We need the fan wheel for a small desk vacuum, 100,000 a year. It sucks crumbs up to 4 mm through itself and should make some 300 Pa with the outlet shut.

Take the underside of the floor above it as z=0, on the motor's axis. The shaft comes down through that floor and ends at z=−6.0. It is 2 mm in diameter with a straight knurl, 2.2 mm over the crests. A fixed shroud plate lies below with its top at z=−7.2, a 14 mm inlet bore in its centre and an outer radius of 20 mm. Dirt must leave downward between that edge and a skirt of 25.1 mm inside radius.

The motor turns anticlockwise seen from above, at 11,500 rpm and 1.1 mN m; it stalls at 6 mN m. Keep 1 mm from everything fixed. The air is dusty and dry.

At 11,500 rpm the blades of a 40 mm wheel, which reach 19.35 mm from the axis, have a tip speed of 23.3 m/s, and ½ρu² gives about 325 Pa before losses, so 300 Pa is within reach but needs a test. The same diameter matches the shroud plate and leaves the 5.1 mm outlet ring free.

I choose an open wheel in ABS: a 1.2 mm disc with seven blades standing 4 mm down from it. That leaves 1 mm above and below, and 5 mm between disc and shroud for crumbs. The blades start outside the 14 mm inlet and sweep back against the rotation, which keeps the torque down. They are 1.1 mm thick with 0.6° of draft, so the mould opens straight, and their roots are rounded by 0.5 mm.

The hub is 5 mm across and 5 mm long, flush with the shaft's end. Its 1.98 mm bore is pressed on, and the knurl bites in to carry the stall torque.

The part in CadQuery (millimetres):

```python
"""Impeller. Origin: the back of its disc, at z=-1 in the brief."""

from math import cos, radians, sin, tan
import cadquery as cq

RIB_DRAFT = 0.6  # degrees
LEAD_IN = 0.3
ROOT_R = 0.5  # where ribs and bosses meet a wall
DECK_Z = -2.1  # the floor's underside; this and FAN_TOP count from the motor's face
SHAFT_D, SHAFT_L = 2, 8.1  # a straight knurl, 2.2 over its crests, bites into the hub; the bore is drawn plain
FAN_D, FAN_GAP, FAN_DISC_T, HUB_D, HUB_PRESS = 40, 1, 1.2, 5, 0.02
BLADES, BLADE_T, BLADE_H = 7, 1.1, 4
BLADE_LINE = ((8, -10), (13, -27), (18.8, -45))  # radius and bearing: swept back for a fan that turns anticlockwise
FAN_TOP = DECK_Z - FAN_GAP
HUB_L = SHAFT_L + FAN_TOP  # pressed on until flush with the shaft's end


def lean(height, angle):
    """How far a wall leans over that height."""
    return height * tan(radians(angle))


def polar(radius, bearing):
    return radius * cos(radians(bearing)), radius * sin(radians(bearing))


def turned(*corners):
    """A ring or disc about z, from the corners (radius, height) of its section."""
    return cq.Workplane("XZ").polyline(corners).close().revolve(360, (0, 0, 0), (0, 1, 0))


def pin(diameter, foot, tip):
    """A drafted round pin or core, that diameter at its tip and wider at its foot."""
    return turned((0, foot), (diameter / 2 + lean(abs(tip - foot), RIB_DRAFT), foot), (diameter / 2, tip), (0, tip))


bore = (SHAFT_D - HUB_PRESS) / 2
start, middle, end = [polar(*point) for point in BLADE_LINE]
blade = (
    cq.Workplane("XY", origin=(0, 0, -FAN_DISC_T))
    .moveTo(*start)
    .threePointArc(middle, end)
    .offset2D(BLADE_T / 2)
    .extrude(-BLADE_H, taper=RIB_DRAFT)
)

impeller = cq.Workplane("XY").circle(FAN_D / 2).extrude(-FAN_DISC_T)
impeller = impeller.union(pin(HUB_D, -FAN_DISC_T, -HUB_L))
for i in range(BLADES):
    impeller = impeller.union(blade.rotate((0, 0, 0), (0, 0, 1), i * 360 / BLADES))

inside = FAN_D / 2 - 0.1  # leaves out the disc's rim
impeller = impeller.edges(
    cq.selectors.BoxSelector(
        (-inside, -inside, -FAN_DISC_T - 0.1),
        (inside, inside, -FAN_DISC_T + 0.1),
        boundingbox=True,
    )
).fillet(ROOT_R)
impeller = impeller.cut(
    turned((0, 0), (bore + LEAD_IN, 0), (bore, -LEAD_IN), (bore, -HUB_L), (0, -HUB_L))
)

result = impeller
```
